Needed: the piece that a hookstick catches to work an overhead switch from the floor.

- Measure from the handle's pivot axis and the handle's underside, at OFF: x right, y to the rear, z up.
- It fastens to the left face of an upright steel strap at x = 9. The strap covers y = 32 to 57 and is flat from z = 29 to 47. Two 4 mm rivets pass through at y = 43, z = 32.5 and 41.
- The hookstick's 8 mm tip enters vertically at x = 3, y = 93, near z = 50.
- It pulls along x with up to 150 N, either way.
- A fixed pin crosses below, between y = 76 and 86, with its top at z = 38. The duct's face is at y = 111.
- The lever swings 60° with the handle, indoors.
- 2,000 are made a year.

The eye lies 36 mm behind the strap and above a fixed pin, so the lever goes up first and then back. A wall lies against the strap, and a horizontal arm runs rearward from its top, 10 mm above the pin. The eye is 10 mm for the 8 mm tip, and the arm ends at y = 104, 7 mm before the duct.

The pull acts in the plane of the arm, where flat sheet is stiff. The arm is 15.2 mm wide and 2.28 mm thick. Where it leaves the bend, 42 mm from the eye, the stress is 150 × 42 / (2.28 × 15.2² / 6) = 72 MPa, well within S355.

The wall also has a flange along its rear edge. A tab of that flange is welded under the arm and closes the corner, which would otherwise hang on one bend. The blank is laser-cut and bent, the rivet holes are drilled in a jig, and the piece is zinc plated.

The part in FreeCAD (millimetres):

```python
"""Hookstick lever. A tab of its rear flange is welded under its top, which stiffens the corner."""

import math

import FreeCAD as App
import Part
from FreeCAD import Vector

PLATE = 2.28
PLATE_RADIUS = 3.5
PLAY = 0.2
LEVER_X = 9
LEVER_Y = (32, 57)
LEVER_RIVETS = [(43, 32.5), (43, 41)]  # the lower one's head clears the strap's bend, below z = 29
EYE, LEVER_TIP = (3, 93), 104


def outline(*corners):
    """A closed outline; a corner is (x, y), or (x, y, radius)."""
    points = [Vector(c[0], c[1], 0) for c in corners]
    bends = []  # start, middle and end of each corner
    for i, corner in enumerate(corners):
        point = points[i]
        if len(corner) == 2:
            bends.append((point, point, point))
            continue
        radius = corner[2]
        a = (points[i - 1] - point).normalize()
        b = (points[(i + 1) % len(points)] - point).normalize()
        half = a.getAngle(b) / 2
        start = point + a * (radius / math.tan(half))
        middle = point + (a + b).normalize() * (radius / math.sin(half) - radius)
        end = point + b * (radius / math.tan(half))
        bends.append((start, middle, end))
    edges = []
    for i, (start, middle, end) in enumerate(bends):
        edges.append(Part.LineSegment(bends[i - 1][2], start).toShape())
        if len(corners[i]) == 3:
            edges.append(Part.Arc(start, middle, end).toShape())
    return Part.Face(Part.Wire(edges))


def fold(path, t, radius):
    """Section of bent sheet: path is its middle line, up and then to the left, radius the inside one."""
    (x, start), (_, y), (end, _) = path
    return outline(
        (x + t / 2, start),
        (x + t / 2, y + t / 2, radius + t),
        (end, y + t / 2),
        (end, y - t / 2),
        (x - t / 2, y - t / 2, radius),
        (x - t / 2, start),
    )


x, y, z, bend = LEVER_X - PLATE / 2, LEVER_Y[1] - PLATE / 2, 49.7, PLATE_RADIUS + PLATE / 2

flange = fold([(x, LEVER_Y[0]), (x, y), (-14, y)], PLATE, PLATE_RADIUS)
flange = flange.translated(Vector(0, 0, 12)).extrude(Vector(0, 0, z - bend - 12))

top_end = y - bend - 0.5
top = fold([(x, z - 9), (x, z), (-12, z)], PLATE, PLATE_RADIUS)
top = top.rotated(Vector(0, 0, 0), Vector(1, 0, 0), 90).translated(Vector(0, top_end, 0))
top = top.extrude(Vector(0, LEVER_Y[0] - top_end, 0))

tab = Part.makeBox(9, PLATE, PLATE_RADIUS - PLAY, Vector(-9, y - PLATE / 2, z - bend))

arm = outline((-12, 40), (x - bend, 40), (x - bend, 70), (13, 82, 6), (13, LEVER_TIP, 8), (-7, LEVER_TIP, 8), (-12, 76, 20))
arm = arm.translated(Vector(0, 0, z - PLATE / 2)).extrude(Vector(0, 0, PLATE))
arm = arm.cut(Part.makeCylinder(10 / 2, PLATE + 2, Vector(EYE[0], EYE[1], z - PLATE / 2 - 1)))

lever = flange.multiFuse([top, tab, arm])
for hole_y, hole_z in LEVER_RIVETS:
    lever = lever.cut(Part.makeCylinder(4.1 / 2, PLATE + 2, Vector(x - PLATE / 2 - 1, hole_y, hole_z), Vector(1, 0, 0)))

result = lever.removeSplitter()
Part.show(result)
```
